Round a forward-curved blower wheel of 200 mm diameter and 80 mm width, a curved wall must gather 510 m³/h at 750 Pa and lead it up into an outlet. Two flat side plates, 96 mm apart, close it front and rear; measured from the shaft and seen from the inlet, where the wheel turns anticlockwise, the outlet's flange has a mouth of 92 x 96 mm between 88 and 180 mm to the right, and its underside, on which the wall ends, is 150 mm up. The cabinet leaves 175 mm to the left of the shaft, 187 to the right and 200 below, the air is that of the room at 15 to 35 °C, and 240 are needed a year with no budget for press tools.

The air leaves the wheel all round, so the passage must widen on its way to the outlet. I let the wall step away by 20 mm in each quarter turn: 120 mm from the shaft at the top, then 140, 160 and 180. The last figure is the outlet's outer side. Quarter bends of 129, 149 and 169 mm radius join these, with 2 mm of flat between them, so plain rolling makes the spiral without a press tool.

At the outlet's inner side the strip turns back in a tongue with an inside radius of 10 mm. It comes within 11 mm of the wheel. That keeps most of the air from going round again, and the rounded nose splits the stream more gently than a cut edge.

The strip is 1.2 mm DC01, 96 mm wide and about 1 m long before rolling. It needs no more gauge, since both edges are welded to the side plates. The air leaves at 0.142 m³/s / (0.092 x 0.096 m²) = 16 m/s. The casing is powder-coated after welding.

The part in OpenSCAD (millimetres):

```openscad
// Scroll wrap. Rolled from the outlet round to the tongue
// The shaft's axis is z, toward the inlet, from the rear side plate at z = 0; y is up in the cabinet.

$fn = 360;

SKIN = 1.2;
SCROLL_W = 96;
SCROLL_TOP = 120;     // radius of the spiral at its top
SCROLL_GROWTH = 20;   // its growth in a quarter turn
TONGUE_X = 88;
TONGUE_Y = 68;
TONGUE_R = 10;
OUTLET_Y = 150;
OUTLET_W = SCROLL_TOP + 3 * SCROLL_GROWTH - TONGUE_X;

// Unit normal to the left of the line from a to b.
function normal(a, b) = [a.y - b.y, b.x - a.x] / norm(b - a);

// Bend at a point, between the normals before and after it, on the face that lies offset to the left of the points.
function bend(point, before, after, radius, gauge, offset) =
    let (
        turn = atan2(cross(before, after), before * after),
        side = sign(turn),
        r = radius + (turn > 0 ? gauge : 0),
        centre = point + side * r * (before + after) / (1 + before * after),
        start = atan2(before.y, before.x),
        steps = ceil($fn * abs(turn) / 360)
    )
    [for (i = [0 : steps])
        let (a = start + turn * i / steps)
        centre + (offset - side * r) * [cos(a), sin(a)]];

// One face of the folded sheet, from end to end.
function face(points, radii, gauge, offset) =
    let (
        last = len(points) - 1,
        normals = [for (k = [0 : last - 1]) normal(points[k], points[k + 1])]
    )
    concat(
        [points[0] + offset * normals[0]],
        [for (k = [1 : last - 1])
            each bend(points[k], normals[k - 1], normals[k], radii[k - 1], gauge, offset)],
        [points[last] + offset * normals[last - 1]]
    );

// Section of folded sheet. The points run along one face, the metal lies to their left; radii are inside radii.
module folded(points, gauge, radii) {
    near = face(points, radii, gauge, 0);
    far = face(points, radii, gauge, gauge);
    polygon(concat(near, [for (k = [len(far) - 1 : -1 : 0]) far[k]]));
}

// Corners and radii of the scroll's three full quarters, with 2 mm of flat between them.
function spiral() =
    let (
        top = SCROLL_TOP,
        left = top + SCROLL_GROWTH,
        bottom = left + SCROLL_GROWTH,
        right = bottom + SCROLL_GROWTH
    )
    [
        [-left, top, (top + left) / 2 - 1],
        [-left, -bottom, (left + bottom) / 2 - 1],
        [right, -bottom, (bottom + right) / 2 - 1]
    ];

quarters = [for (k = [2 : -1 : 0]) spiral()[k]];
points = [
    [TONGUE_X + OUTLET_W, OUTLET_Y],
    for (corner = quarters) [corner.x, corner.y],
    [TONGUE_X + TONGUE_Y - SCROLL_TOP, SCROLL_TOP],
    [TONGUE_X, TONGUE_Y],
    [TONGUE_X, OUTLET_Y]
];
radii = [for (corner = quarters) corner.z, SCROLL_TOP - 12, TONGUE_R];

linear_extrude(height = SCROLL_W)
    folded(points, SKIN, radii);
```
